A table clamp's arm must be able to reach over either of two edges, so it hangs from a piece that turns in the machine's base. That piece is yours.

Datum: the seat on the base, 24 mm across, with a 12 mm hole through 8 mm of iron. Below it there is 11 mm to the table. An M8 washer, 16 mm across and 1.6 mm thick, is available for underneath.

The arm's eye is 11 mm wide and 13 mm high, on a 6 mm rivet with 23 mm between its heads. The rivet's axis is 13 mm above the seat. The frame's foot stands 14.5 mm from the turning axis.

Clamping pulls the arm straight down with up to 1,250 N. When the machine is lifted, only the arm's weight hangs on the piece. It must turn by hand and never come off. 3,000 needed yearly.

Clamping presses this piece onto its seat, so a broad disc carries the load and the shank only guides. The disc is 26 mm across and 4 mm thick, and clears the frame's foot by 1.5 mm. On the seat the pressure is about 1250/339 = 3.7 MPa.

Two ears, each 5.5 mm thick, stand 12 mm apart and give the arm's eye 1 mm of play. They are trimmed to the disc's round, and 23 mm across them suits the rivet.

The shank is 11.8 mm in diameter and 8.3 mm long, 0.3 mm more than the base's thickness. The washer therefore tightens on the shank's shoulder and the swivel still turns. An 8 mm tenon below is peened over the washer for good.

Peening would crack grey iron, so the swivel is cast steel. It is sand cast with the shank up, then the shank is turned and the ears are milled and drilled.

The part in FreeCAD (millimetres):

```python
"""Swivel."""

import FreeCAD as App
import Part
from FreeCAD import Vector

STOCK = 2
END_PLAY = 0.3
SIDE_PLAY = 0.2
M8 = 8
SEAT_Z = 19
SPOT_Z = 11
SWIVEL_D = 26
SWIVEL_DISC = 4
HINGE_UP = 13
HINGE_D = 6
EAR_GAP = 12
EAR_SPAN = 23
SWIVEL_HOLE, SHANK_LENGTH, WASHER = 12, SEAT_Z - SPOT_Z + END_PLAY, 1.6  # the shank is peened under a washer
EAR = [(8.5, 2), (6, HINGE_UP + 6.5), (-6, HINGE_UP + 6.5), (-8.5, 2)]

r = SWIVEL_D / 2
shank, neck = (SWIVEL_HOLE - SIDE_PLAY) / 2, -SHANK_LENGTH - WASHER

# The disc stands on Z = 0, its rim drafted
rim = r + 0.1 * SWIVEL_DISC / (SWIVEL_DISC + STOCK)
disc = Part.makeCone(rim, r, SWIVEL_DISC)
disc = disc.makeFillet(0.8, [e for e in disc.Edges if e.BoundBox.ZMin > SWIVEL_DISC - 0.01])

# The ears, rounded on top and turned to a cone outside
profile = Part.makePolygon([Vector(-r, y, z) for y, z in EAR + EAR[:1]])
ears = Part.Face(profile).extrude(Vector(2 * r, 0, 0))
top_edges = [
    e for e in ears.Edges
    if e.BoundBox.ZMin > HINGE_UP + 6.5 - 0.01 and e.BoundBox.YLength < 0.01
]
ears = ears.makeFillet(6, top_edges)
turned = Part.makeCone(r - 0.1, r - 0.6, 21)
turned.rotate(Vector(0, 0, 0), Vector(0, 0, 1), 90)  # keeps the seam clear of the ears
ears = ears.common(turned)

# The shank below, with its peened end
peened = Part.makeCone(5, 5.5, 2, Vector(0, 0, neck - 2))
peened = peened.makeFillet(1.5, [e for e in peened.Edges if e.BoundBox.ZMax < neck - 2 + 0.01])
stem = Part.makeCylinder(shank, SHANK_LENGTH, Vector(0, 0, -SHANK_LENGTH))
stem = stem.fuse([Part.makeCylinder(M8 / 2, WASHER, Vector(0, 0, neck)), peened])

# What a cutter clears between the ears and outside them
gap = Part.makeBox(EAR_GAP, 30, 25 - SWIVEL_DISC, Vector(-EAR_GAP / 2, -15, SWIVEL_DISC))
outside = [
    Part.makeBox(20 - EAR_SPAN / 2, 30, 25 - SWIVEL_DISC, Vector(x, -15, SWIVEL_DISC))
    for x in (-20, EAR_SPAN / 2)
]
hinge = Part.makeCylinder(HINGE_D / 2, 40, Vector(-20, 0, HINGE_UP), Vector(1, 0, 0))

result = disc.fuse([ears, stem]).cut([gap, hinge] + outside).removeSplitter()
Part.show(result)
```
